To lock an easel's sliding mast at any height, a block behind the fixed centre post is drawn forward by two M6 bolts, so that the post is squeezed between block and mast. From the mast's front face, the mast reaches back 20 mm and the post from 20 to 35 mm, both 38 mm wide; the bolts lie 45 mm either side of centre and 11 mm above the mast's foot, end 70 mm back, need the last 10 mm for nut and washers, and come out of a crosspiece whose rear face is at 4 mm. Each pulls up to 2,080 N; the block must also keep the mast's foot in line with the post when slack and end the travel against crossbars above and below, which like the post lie 20 to 35 mm back, indoors, on 10,000 easels a year.

A notched beech block does all three jobs. Its notch is 39 mm wide and 28 mm deep, so it straddles the post and the rear 13 mm of the mast, and keeps them in line with 0.5 mm of play a side. The arms stop 3 mm short of the crosspiece, so the bolts' pull goes into the post and not into the arms.

Behind the post a 24 mm bridge takes the bending: 2,080 × (45 − 9.5) = 74,000 N·mm on 22 × 24² / 6 = 2,112 mm³ is 35 MPa, safe for beech with the grain along its length.

The block is 130 mm long, 22 mm high and 52 mm deep, which leaves the bolts' last 11 mm for nut and washers. Its length beyond the post meets the crossbars at both ends of travel. The 6.5 mm holes let it float once the nuts are slack. The notch is router work; the holes, 52 mm deep, are drilled.

The model, in FreeCAD:

```python
"""Lock cleat. y = 0 is the front of its arms, 7 mm behind the mast's front face; z = 0 is level with the mast's foot."""

import FreeCAD as App
import Part
from FreeCAD import Vector

RAIL_T = 15
EDGE = 2
PLAY = 0.5
BOLT_HOLE = 6.5
MAST_W = 38
MAST_T = 20
BATTEN_H = 22
HOUSING = 4  # of the mast in the crosspiece
LOCK_PITCH = 90
CLEAT_L, CLEAT_BRIDGE, CLEAT_DRAW = 130, 24, 3  # length, thickness behind the post, and gap to the crosspiece
SEAT_W = MAST_W + 2 * PLAY
CLEAT_Y = HOUSING + CLEAT_DRAW
CLEAT_NOTCH = MAST_T + RAIL_T - CLEAT_Y
CLEAT_T = CLEAT_NOTCH + CLEAT_BRIDGE


def pair(pitch):
    return -pitch / 2, pitch / 2


CLEAT_HOLES = [(x, 0) for x in pair(LOCK_PITCH)]

# It straddles post and mast, and stops on either rail; two wing nuts draw it against the post's back
cleat = Part.makeBox(CLEAT_L, CLEAT_T, BATTEN_H, Vector(-CLEAT_L / 2, 0, 0))
long_edges = [e for e in cleat.Edges if abs(e.tangentAt(e.FirstParameter).x) > 0.99]
cleat = cleat.makeFillet(EDGE, long_edges)
cleat = cleat.cut(Part.makeBox(SEAT_W, CLEAT_NOTCH, BATTEN_H, Vector(-SEAT_W / 2, 0, 0)))
for x, z in CLEAT_HOLES:
    cleat = cleat.cut(Part.makeCylinder(BOLT_HOLE / 2, CLEAT_T, Vector(x, 0, BATTEN_H / 2 + z), Vector(0, 1, 0)))

result = cleat
Part.show(result)
```
